Each of the 18 slots in our 220 V motor stator needs insulation between copper and iron. The core is 85 mm long. Measured from its axis, a slot runs from 21 to 30.5 mm radius. It is 4.2 mm wide at the inner end and 7.55 mm at the outer end, where the corners have a 1 mm radius. Iron lips narrow the mouth to 2.2 mm.

A separate wedge closes the mouth and laps 3 mm inside your part, from 21 mm radius outward. Enamelled wire fills the rest and turns sideways 2.5 mm beyond each core face.

The wound stator is varnished, works at up to 110 °C, and is tested at 1,500 V between copper and iron. Leave the copper as much of the slot as you can. At 3,000 motors a year, we need 54,000.

The part must stop 1,500 V and take little room from the copper. I cut it from 0.25 mm aramid paper on a steel-rule die and crease it hot into a U. Aramid stands the 110 °C, and the test puts only 1,500 / 0.25 = 6 kV/mm across it. The two legs still leave 3.7 mm for wedge and wire at the slot's narrow end.

The U follows the slot's sides and floor, with the same 1 mm outer corners, so no space is lost behind it. It is open toward the bore, where the wedge closes it. Its legs end at 21 mm radius, behind lips that overhang 1 mm a side, so they cannot slip into the rotor's gap.

It is 89 mm long and stands 2 mm out of each core face. Cut flush, it would let the wires touch the core's sharp edge. It ends 0.5 mm before the wires turn, so they do not crush it.

CAD program (CadQuery, mm):

```python
"""Slot liner."""

from math import cos, radians, tan
import cadquery as cq

CORE_L = 85
SLOTS = 18
SLOT_IN = 21
SLOT_OUT = 30.5
SLOT_W = 4.2
SLOT_R = 1
LINER_T = 0.25
LINER_CUFF = 2


def slope(degrees):
    return tan(radians(degrees))


def slot_section(inset=0, start=SLOT_IN):
    """A stator slot between parallel teeth, from a radius outward, drawn in by an inset."""
    def half(x):
        return SLOT_W / 2 + (x - SLOT_IN) * slope(180 / SLOTS) - inset / cos(radians(180 / SLOTS))
    end = SLOT_OUT - inset
    return (
        cq.Sketch()
        .polygon([
            (start, -half(start)),
            (end, -half(end)),
            (end, half(end)),
            (start, half(start)),
            (start, -half(start)),
        ])
        .vertices(">X")
        .fillet(SLOT_R - inset)
        .reset()
    )


base = cq.Workplane("XY", origin=(0, 0, -LINER_CUFF))
length = CORE_L + 2 * LINER_CUFF

bore = base.placeSketch(slot_section(LINER_T)).extrude(length)
liner = base.placeSketch(slot_section()).extrude(length).cut(bore)

result = liner
```
